Behind a robot joint's motor, one part holds the brake's solenoid, two encoder readers and a bearing.

Datum: joint axis and post tops (z = 0, rearward); cable side at 0°.

- Three M3 posts, radius 36 mm, at 60°, 180°, 300°; their outer flanks are turned to 77.92 mm diameter, down to z = −2.8 mm.
- Bearing 23 mm outside, 4 mm wide, with a rear flange.
- Brake pin's bush, 5.5 x 3 mm, at radius 30 mm, 90°. It takes part of a 71 N side blow.
- Solenoid behind the pin, two M2 threads 11 mm apart, square to the radius.
- Readers at radius 20.4 mm, 140° and 208°, each with two M2 screws 9.6 mm apart, square to the radius. The second reads forward through a 4 mm nose.
- An M3 cable post at radius 30.5 mm, 0°.
- Cables pass at 0° and 270°, outside radius 34 mm.
- An encoder disc, 45 mm across, turns at z = −2.5 mm.
- Room: 86.8 mm across, inside the cap's lip. 6,000 a year.

Bearing, bush and readers all have to agree with the joint's axis, so one rigid piece should hold them. It is a shallow dish of die-cast A380. At 6,000 a year the die is worth having, and only its faces, its pilot and its holes are machined.

The dish's skirt reaches 2.5 mm down round the posts and is bored to 78 mm. On posts turned to 77.92 mm that leaves a gap of 0.04 mm at each. As there are only three, the carrier is centred within 0.04 / cos 60° = 0.08 mm, with no dowels. The brake pin in its bush then sets the angle.

The floor is 3 mm thick, as long as the bush, and stays clear of the encoder disc by 2.5 mm. The bearing's flange rests on its rear face.

Two notches, 14 mm wide, are cut in to a radius of 34 mm for the cables. They are part of the casting, with 3° of draft. A 4.5 mm hole lets the second reader's nose through. Outside, the dish is 82.5 mm across.

The model, in build123d:

```python
"""Large carrier."""

import math
from dataclasses import dataclass
from functools import cache
from build123d import *

CLEAR = {2: 2.4, 2.5: 2.9, 3: 3.4, 4: 4.5, 5: 5.5, 6: 6.6, 8: 9}  # ISO 273
FINE = 0.01  # bearing seats and ground shafts
STOCK = 0.5  # left on castings for machining
DRAFT = 1.5  # cores
WAVE_TRAVEL = 0.4
STAR_AT = 6
LINING = 0.5
THRUST_WASHER = 1
SHIM = 0.5
SPRINGS_TOP = STAR_AT - LINING - THRUST_WASHER
CARRIER_THICK = 3
SKIRT = 2.5
SKIRT_WALL = 2.25
TUBE_FLAT = (0.3, 5.5)
POST_ANGLES = (60, 180, 300)
BRAKE_ANGLE = 90
OUTPUT_READER_ANGLE = 140
ROTOR_READER_ANGLE = 208
MOTOR_ANGLE = 270
READER = (6, 14, 4.5)  # radial, across, high
READER_HOLES, READER_NOSE, READER_GAP = 9.6, 4, 0.4
PIN_BUSH = (5.5, 3)  # ISO 3547: outside diameter, length
SOLENOID_HOLES = 11


@dataclass(frozen=True)
class DiscSpring:
    """For preloading ball bearings. Pressed beyond half its cone, its force hardly changes with the stack's tolerances."""

    d: float
    bore: float
    thick: float
    cone: float
    fitted: float  # height of the pack


@dataclass(frozen=True)
class Circlip:
    """DIN 471."""

    thick: float
    groove: float
    back: float
    lug: float
    lug_width: float
    hole: float
    gap: float
    grams: float

    slot = property(lambda c: c.thick + 0.1)


@dataclass(frozen=True)
class Stack:
    """Shafts, brake, encoders and board. Shoulder and elbow share the large set."""

    name: str
    bearing: str
    journal: float
    bearing_d: float
    bearing_w: float
    wave: tuple  # thickness, width, and a force above the gear's thrust at peak torque
    tail: float
    tube_d: float
    tube_wall: float
    support: str
    support_d: float
    cam_seat: float
    seal_land: float
    seal_d: float
    cover_d: float
    cover_circle: float
    cover_screw: tuple
    pin_r: float
    lining_d: float
    arm: tuple  # of the brake plate: width at root and tip
    ring_r: float
    post_r: float
    cap_post: float
    motor_socket_r: float
    grommet_bore: float
    clutch: DiscSpring
    clip: Circlip

    tube_bore = property(lambda s: s.tube_d - 2 * s.tube_wall)
    tube_flat = property(lambda s: s.tube_d / 2 - TUBE_FLAT[0])
    shaft_bore = property(lambda s: s.tail - 3)
    wave_high = property(lambda s: s.wave[0] + WAVE_TRAVEL)
    tail_at = property(lambda s: SPRINGS_TOP - s.clutch.fitted - SHIM)
    tail_flat = property(lambda s: s.tail / 2 - 0.6)
    cam_flat = property(lambda s: s.cam_seat / 2 - 1)
    reader_r = property(lambda s: s.ring_r + READER_GAP + READER[0] / 2)
    board_r = property(lambda s: s.post_r + 5)
    skirt_r = property(lambda s: s.post_r + 3)  # the carrier centres on its posts here
    notch_r = property(lambda s: s.post_r - 2)  # floor of the cable notches
    tie_r = property(lambda s: s.notch_r - 3.5)  # post to which the bus is tied


LARGE = Stack("Large", "6805", journal=25, bearing_d=37, bearing_w=7, wave=(0.5, 3, 200), tail=22, tube_d=17, tube_wall=1.5, support="F6703", support_d=23, cam_seat=28, seal_land=30, seal_d=40,
              cover_d=53, cover_circle=44, cover_screw=(3, 8), pin_r=30, lining_d=30, arm=(4.5, 2), ring_r=17, post_r=36, cap_post=15, motor_socket_r=27, grommet_bore=4,
              clutch=DiscSpring(34.6, 22.4, 0.5, 0.7, 2.5), clip=Circlip(1.2, 21, 2.8, 4.2, 4, 2, 3.6, 1.5))
DOWN = (Align.CENTER, Align.CENTER, Align.MAX)


def around(r, angles, z=0):
    """Places on a circle, each with its x pointing outward."""
    return [Rot(0, 0, a) * Pos(r, 0, z) for a in angles]


def facing_down(places):
    return [p * Rot(180, 0, 0) for p in places]


def half_section(points):
    """The face to revolve about z, through (r, z); (r, z, radius) is reached by an arc."""
    with BuildSketch(Plane.XZ) as section:
        with BuildLine():
            for a, b in zip(points, [*points[1:], points[0]]):
                RadiusArc(a[:2], b[:2], b[2]) if len(b) == 3 else Line(a[:2], b)
        make_face()
    return section.sketch


def bore(d, depth):
    """A hole down from each of the builder's places."""
    Cylinder(d / 2, depth, align=DOWN, mode=Mode.SUBTRACT)


def tapered(face, height, angle=DRAFT):
    """A core that stands on a face at z = 0 and narrows away from it."""
    way = math.copysign(1, height)
    with BuildPart() as core:
        extrude(face, abs(height), dir=(0, 0, way))
        draft([f for f in core.faces() if abs(f.normal_at().Z) < 0.5], Plane.XY, way * angle)
    return core.part


def pin_place(s, z):
    return around(s.pin_r, [BRAKE_ANGLE], z)[0]


def reader_places(s, z=0):
    return around(s.reader_r, (OUTPUT_READER_ANGLE, ROTOR_READER_ANGLE), z)


def reader_screws(s, z=0):
    return [p * Pos(0, side * READER_HOLES / 2) for p in reader_places(s, z) for side in (-1, 1)]


def solenoid_screws(place):
    return facing_down([place * Pos(0, side * SOLENOID_HOLES / 2) for side in (-1, 1)])


CABLE_NOTCH = 14


@cache
def carrier_notches(s):
    top = CARRIER_THICK + STOCK
    with BuildPart() as notches:
        with BuildSketch(mode=Mode.PRIVATE) as notch:
            RectangleRounded(20, CABLE_NOTCH, 3, align=(Align.MIN, Align.CENTER))
        with Locations(around(s.notch_r, (0, MOTOR_ANGLE), top)):
            add(tapered(notch.face(), -top - SKIRT - 1, 3))
    return notches.part


@cache
def carrier_casting(s):
    """A dish, parted at its underside, with notches for the bus and the motor leads."""
    inner, outer, top = s.skirt_r - STOCK / 2, s.skirt_r + SKIRT_WALL, CARRIER_THICK + STOCK
    with BuildPart() as casting:
        revolve(half_section([(s.support_d / 2 - STOCK, -STOCK), (inner - 0.25, -STOCK), (inner, -SKIRT), (outer, -SKIRT), (outer - 0.3, top), ((s.support_d - STOCK) / 2, top)]), Axis.Z)
        add(carrier_notches(s), mode=Mode.SUBTRACT)
    return casting.part


@cache
def make_carrier(s):
    with BuildPart() as carrier:
        add(carrier_casting(s))
        split(bisect_by=Plane.XY.offset(CARRIER_THICK), keep=Keep.BOTTOM)
        bore(2 * s.skirt_r, SKIRT)
        Hole((s.support_d - FINE) / 2)
        for places, d in ((around(s.post_r, POST_ANGLES, CARRIER_THICK), CLEAR[3]), (pin_place(s, CARRIER_THICK), PIN_BUSH[0]), (solenoid_screws(pin_place(s, 0)), CLEAR[2]),
                          (reader_screws(s, CARRIER_THICK), 2), (reader_places(s, CARRIER_THICK)[1:], READER_NOSE + 0.5), (around(s.tie_r, [0], CARRIER_THICK), 3)):
            with Locations(places):
                bore(d, CARRIER_THICK)
    return carrier.part


result = make_carrier(LARGE)
```
